- Closes the inspection opening of an oil-filled gear housing and carries the oil sight glass.
- Datum: middle of the opening, u along its length, v upward.
- Opening: 292 x 108, with a round bay Ø34 at u 138.
- It lies on a flat machined seat in a recess of 338 x 144, corner radius 7, bedded on sealant.
- Twelve M5 threads in the seat, at (±42.5, ±64), (±128, ±64) and (±158, ±38). Button-head screws are used.
- Sight glass: thread Ø19.05 (3/4-16) at u 138, v 0, clamped through the cover by a Ø25 collar outside and a nut inside.
- Oil stands up to the sight glass on the inside, with no other pressure; indoors.
- 60 a year.

With hardly any pressure behind it, the cover only has to stay flat between its screws and hold a light fitting. A plain sheet of S235, 4 mm thick, laser cut and painted, does that without any tooling.

The outline is 336 x 142 mm with 6 mm corners, which leaves 1 mm all round in the recess. It overlaps the long edges of the opening by 17 mm, room for both screws and sealant. Neighbouring screws stand at most 86 mm apart, so the sheet is pressed onto the sealant all the way round.

The twelve holes are Ø5.5 for M5. The sight glass passes through a Ø19.45 hole, 0.4 mm over its thread, and its collar and nut clamp the sheet from both sides. No hole needs a thread, so everything is cut in one pass.

The model, in build123d:

```python
"""Access cover."""

from build123d import *

COVER_L, COVER_H, COVER_T, COVER_CORNER = 336, 142, 4, 6
COVER_SCREW_ROWS = ((42.5, 64), (128, 64), (158, 38))  # one quarter of the pattern
GLASS_Y, GLASS_THREAD = -138, 19.05  # sight glass, 3/4-16
THREADS = {  # pitch, tapping drill, clearance hole, counterbore
    4: (0.7, 3.3, 4.5, 8),
    5: (0.8, 4.2, 5.5, 10),
    6: (1, 5, 6.6, 11),
    8: (1.25, 6.8, 9, 14),
    10: (1.5, 8.5, 11, 17.5),
    12: (1.75, 10.2, 13.5, 20),
}
COVER_SCREWS = [(s * y, t * z) for y, z in COVER_SCREW_ROWS for s in (-1, 1) for t in (-1, 1)]

with BuildPart() as cover:
    with BuildSketch():
        RectangleRounded(COVER_L, COVER_H, COVER_CORNER)
        with Locations(*COVER_SCREWS):
            Circle(THREADS[5][2] / 2, mode=Mode.SUBTRACT)
        with Locations((-GLASS_Y, 0)):
            Circle(GLASS_THREAD / 2 + 0.2, mode=Mode.SUBTRACT)
    extrude(amount=COVER_T)

result = cover.part
```
